The pump of a pool robot needs its rotor: it must lift at least 13 m3 of water an hour against about 0.05 bar. Sizes are in mm from the upper end of the upright motor shaft.

- Shaft: 8 across, with a flat 3 from its axis over the top 16.5, tapped M4 in its end. The last 2 are coned to 6.5 across.
- Motor: 2,800 rpm, counterclockwise seen from above; 0.26 N m rated, 0.45 N m peak.
- Throat: 59.2 bore at 2 above the shaft's end, widening slightly down to 16 below it. Above, it closes as a dome of radius 29.6.
- The shaft seal's housing ends 28.5 below.
- The water is chlorinated and has passed a fine filter.
- The owner may reach in to clean it.
- One per robot, 10,000 robots a year.

At 2,800 rpm a 70 mm pitch would move about 30 m3/h through this throat without slip. I count on roughly half of that against the pressure, which leaves a little over the 13 asked; a test has to confirm it.

Three blades on a left-hand helix lift the water with this rotation. Each spans about 92 of its 120 degrees at the tip and 102 at the hub, so seen along the axis they do not overlap. The injection mould then opens straight, with its parting winding along the blades.

The blades are 56 mm across, which leaves about 1.5 mm to the throat. Measured along the shaft, they thicken from 1.6 mm at the tip to about 3.5 mm at the hub, where they bend most. PA6 with 30% glass keeps them stiff.

The hub is 14.6 mm across with a D-shaped bore. At peak torque the flat presses on it with about 14 MPa. An M4 screw in the shaft's end holds it down.

The owner's fingers can meet the blades' edges. Cut square, the blades' ends would have corners under 60 degrees halfway out, so I round them to 0.5 mm, and the tips over their full thickness. The robot must still be unplugged before anyone reaches in.

The model, in FreeCAD:

```python
"""Propeller. Three blades on a left-hand helix: turned counterclockwise, it throws the water upward.

Z points up from the hub's lower end, which lies 16 below the shaft's upper end.
PUMP_SHAFT_END and PROP_Z are heights in the whole robot.
"""

import math
import FreeCAD as App
import Part
from FreeCAD import Vector

DRAFT = 1.0
SLIM_DRAFT = 0.6  # the D-shaped bore
SHAFT_D = 8
SHAFT_FLAT = 3
HUB_PLAY = 0.05
PUMP_SHAFT_END = 209
PROP_Z, PROP_R, PROP_HUB_D, PROP_HEIGHT, BLADES, BLADE_TURN, BLADE_ANGLE, BLADE_Z, PROP_PITCH = 193, 28, 14.6, 24, 3, 10, 87, 4, 70
BLADE_EDGE = 0.5  # radius of the blades' ends, for the owner's fingers; each end reaches twice this beyond BLADE_ANGLE


def run(length, angle=DRAFT):
    """How far a drafted face moves over its length."""
    return abs(length) * math.tan(math.radians(angle))


def peg(d, z0, z1, angle=DRAFT):
    """A round post on Z, d across at z0, narrowing toward z1."""
    base, axis = Vector(0, 0, z0), Vector(0, 0, z1 - z0)
    if not angle:
        return Part.makeCylinder(d / 2, abs(z1 - z0), base, axis)
    return Part.makeCone(d / 2, d / 2 - run(z1 - z0, angle), abs(z1 - z0), base, axis)


def oblong(w, l, z):
    x, y = w / 2, l / 2
    return Part.makePolygon([Vector(x, y, z), Vector(-x, y, z), Vector(-x, -y, z), Vector(x, -y, z), Vector(x, y, z)])


def pad(w, l, z0, z1, angle=DRAFT):
    """A block on Z, w by l at z0, narrowing toward z1."""
    less = run(z1 - z0, angle)
    return Part.makeLoft([oblong(w, l, z0), oblong(w - 2 * less, l - 2 * less, z1)], True, True)


def polar(r, angle, z=0):
    return Vector(r * math.cos(math.radians(angle)), r * math.sin(math.radians(angle)), z)


def flatted(play, z0, z1, angle=0):
    """A motor shaft's end, or the bore for it, with its flat toward +X."""
    flat = pad(10, 10, z0, z1, angle).translated(Vector(SHAFT_FLAT + play + 5, 0, 0))
    return peg(SHAFT_D + 2 * play, z0, z1, -angle).cut(flat)


def blade_height(angle):
    return BLADE_Z + PROP_PITCH * angle / 360


def edge_height(reach, height, side, way, turn):
    """Height of a blade's upper (side 1) or lower (-1) surface where it rounds into an end."""
    rise, t = way * PROP_PITCH / math.tau / reach, math.radians(turn)
    lean, inward = math.atan(side * rise), 1 - math.cos(t)
    sunk = (1 + math.sin(lean)) / math.cos(lean) - math.sin(t) - inward * math.tan(lean) if inward < 1 + math.sin(lean) else 0
    return height + BLADE_EDGE * ((2 - inward) * rise - side * sunk)


def blade_section(angle, tip, way=0, turn=180):
    """Under the blade the hub is drafted downward. At the low end (way -1) and the high one (1), turn runs round the edge, from 180 at the blade to 0 outermost."""
    z, r = blade_height(angle), PROP_HUB_D / 2
    aside = polar(way * BLADE_EDGE * (1 + math.cos(math.radians(turn))), -angle - 90)
    crest = tip - BLADE_EDGE * (1 - math.sin(math.radians(min(turn, 90))))
    low, high = (edge_height(tip, z + 0.8 * side, side, way, turn) for side in (-1, 1))
    root, half = r + 0.15 + run(z), (high - low) / 2
    corners = [(crest - half, high), (r - 1, edge_height(r - 1, z + 1.8, 1, way, turn)), (r - 1, 0), (r + 0.15, 0),
               (root, edge_height(root, z - 1.7, -1, way, turn)), (crest - half, low), (crest, low + half)]
    *points, nose = [polar(reach, -angle, height) + aside for reach, height in corners]
    edges = [Part.LineSegment(a, b).toShape() for a, b in zip(points, points[1:])]
    return Part.Wire(edges + [Part.Arc(points[-1], nose, points[0]).toShape()])


def smooth(sections):
    """A solid through the sections, with surfaces of up to degree 8."""
    return Part.makeLoft(sections, True, False, False, 8)


seat, reach = PUMP_SHAFT_END - PROP_Z, [PROP_R - 5, PROP_R - 1.5, *[PROP_R] * 6, PROP_R - 1]
blade = [smooth([blade_section(BLADE_ANGLE * k / (len(reach) - 1), tip) for k, tip in enumerate(reach)]),
         *(smooth([blade_section(angle, tip, way, turn) for turn in range(0, 181, 30)])  # its rounded ends
           for angle, tip, way in ((0, reach[0], -1), (BLADE_ANGLE, reach[-1], 1)))]

blades = [piece.rotated(Vector(0, 0, 0), Vector(0, 0, 1), BLADE_TURN + 360 * k / BLADES)
          for k in range(BLADES) for piece in blade]
propeller = peg(PROP_HUB_D, 0, PROP_HEIGHT).multiFuse(blades)
propeller = propeller.cut([flatted(HUB_PLAY, seat, 0, SLIM_DRAFT), peg(SHAFT_D + 1, 0, 0.8, 45),
                           peg(4.4, seat, PROP_HEIGHT, 0), peg(9, seat + 3, PROP_HEIGHT, -DRAFT)])

result = propeller.removeSplitter()
Part.show(result)
```
